Against the wall in each side frame of a tire rack stands an upright, 710 mm tall on its wall face. Heights here are from its foot. A level 30 mm square steel tube meets it at the foot and another at the top, both with ends cut at 45 degrees. Two steel wall plates are fixed across its back, centred at 82 and 628 mm; each has a pair of 8 mm screw holes on the upright's centre line, 50 mm apart, which must stay usable from the front. One crossbar is clamped to its side by a 3/8 in bolt, 15 mm from the wall face, anywhere from 102 to 558 mm up in steps of 80 mm at most. The bolt squeezes it with 4.7 kN under a 20.6 mm washer, and the top tube pulls outwards with up to 650 N at 695 mm. The garage is damp. Yearly need: 40,000.

A 30 mm square tube in weldable S355 matches both neighbours, and 45 degree mitres at each end make closed corners. It is sawn from stock length.

The bar's range is 456 mm. Six steps of 76 mm cover it, so there are seven 10.5 mm holes through both side walls. Four 8 mm holes run from front to back at 57, 107, 603 and 653 mm, in line with those in the plates. The lowest bar hole, at 102 mm, crosses the screw hole at 107 mm, so a bolt and a screw can't both be used there. I accept that to keep the full range.

The top pull acts 67 mm above the upper plate's centre: 650 N x 67 mm = 44 N·m, or 26 MPa. The stiff welded corners add to that; I estimate 110 MPa in all, still to be tested. The 1.8 mm wall is there for the bolt's squeeze, which should be tested for dents. The upright is powder coated after welding.

CAD program (OpenSCAD, mm):

```openscad
// Upright.

$fn = 96;

TUBE = 30;
TUBE_R = 3;
TUBE_WALL = 1.8;  // bears the bolts' squeeze under their washers without sleeves
HEIGHT = 710;
BAR_HOLE = 10.5;  // clears a 3/8 in bolt
UPRIGHT_HOLES = [for (i = [0:6]) 102 + 76 * i];
PLATE_INSET = 82;
LAG_HOLE = 8;
LAG_PITCH = 50;  // in line with the pair of screw holes in each wall plate
PLATE_LEVELS = [PLATE_INSET, HEIGHT - PLATE_INSET];
LAG_LEVELS = [for (z = PLATE_LEVELS, side = [-1, 1]) z + side * LAG_PITCH / 2];

eps = 0.01;

module rounded_square(size, r) {
    offset(r = r) offset(delta = -r) square(size, center = true);
}

module tube() {
    translate([TUBE / 2, 0, -eps])
        linear_extrude(HEIGHT + 2 * eps)
            difference() {
                rounded_square(TUBE, TUBE_R);
                rounded_square(TUBE - 2 * TUBE_WALL, TUBE_R - TUBE_WALL);
            }
}

module bar_holes() {
    for (z = UPRIGHT_HOLES)
        translate([TUBE / 2, 0, z])
            rotate([90, 0, 0])
                cylinder(d = BAR_HOLE, h = 2 * TUBE, center = true);
}

module lag_holes() {
    for (z = LAG_LEVELS)
        translate([0, 0, z])
            rotate([0, 90, 0])
                cylinder(d = LAG_HOLE, h = 4 * TUBE, center = true);
}

// side view, mitred at 45 degrees at the heel and the top
module side_view() {
    rotate([90, 0, 0])
        linear_extrude(TUBE + 2 * eps, center = true)
            polygon([
                [-eps, -eps],
                [TUBE + eps, TUBE + eps],
                [TUBE + eps, HEIGHT - TUBE - eps],
                [-eps, HEIGHT + eps]
            ]);
}

module upright() {
    difference() {
        intersection() {
            tube();
            side_view();
        }
        bar_holes();
        lag_holes();
    }
}

upright();
```
